A small plastic gear in a valve actuator spins at 899 rpm and needs a fixed axle between two 5 mm steel plates that stand 42 mm apart. From the lower plate's top face, the gear occupies 25 to 41.6 mm and has a bore of 5.15 mm, opening to 5.4 mm at its lower end, where it must be held up; the lower plate has a 6 mm hole, and the upper one, lowered on last over several shafts at once, has a 5 mm hole. The teeth push sideways with at most 25 N, and a 49.1 mm wheel on an axis 29.2 mm away can drop to between 20.5 and 25.5 mm and must turn freely there; the space is greased, at -20 to 50 °C, and 3,000 axles a year are needed.

The axle has to stand firmly in one plate, slip into the other and carry the gear at 25 mm. One turned piece with three diameters does all of this without a spacer. Stainless 420 needs no plating, which would change the fits.

The foot is 6.03 mm and presses into the lower plate's 6 mm hole. Above it an 8 mm collar seats on the plate, which sets the height, and its top at 25 mm carries the gear. The collar passes the lowered wheel with 29.2 - 24.6 - 4 = 0.6 mm to spare; at 10 mm across it would touch.

The upper part is 4.95 mm, free in the gear and in the upper plate. Its chamfered end helps the plate find it and stops 0.5 mm below the plate's top face.

Even 25 N at mid-span gives the pin only 25 × 42 / 4 / 11.9 = 22 MPa.

The model, in build123d:

```python
"""Axle."""

from build123d import *

PLAY = 0.05
PLATE_T = 5
GAP = 42
PINION_Z = ((4, 18), (17, 27), (26, 33), (32, 38), (25, 33), (32, 38.5))
PIN_D = 5
PIN_FOOT = 6
AXLE = (-PLATE_T, (PIN_FOOT + 0.03, 0), (8, PINION_Z[4][0]), (PIN_D - PLAY, GAP + PLATE_T - 0.5))


def revolved(points, axis=Axis.Z):
    with BuildPart() as part:
        with BuildSketch(Plane.XZ):
            Polygon(*points, align=None)
        revolve(axis=axis)
    return part.part


def shaft_outline(steps, foot=(0.5, 0.5), edge=0.5):
    """Radius and height along a stepped shaft with chamfered ends; foot is the lower chamfer, deep and long."""
    z, points = steps[0], []
    for d, top in steps[1:]:
        points += [(d / 2, z), (d / 2, top)]
        z = top
    (r0, z0), (r1, z1) = points[0], points[-1]
    return [(r0 - foot[0], z0), (r0, z0 + foot[1]), *points[1:-1], (r1, z1 - edge), (r1 - edge, z1)]


def shaft(steps, **ends):
    return revolved([(0, steps[0]), *shaft_outline(steps, **ends), (0, steps[-1][1])])


result = shaft(AXLE)
```
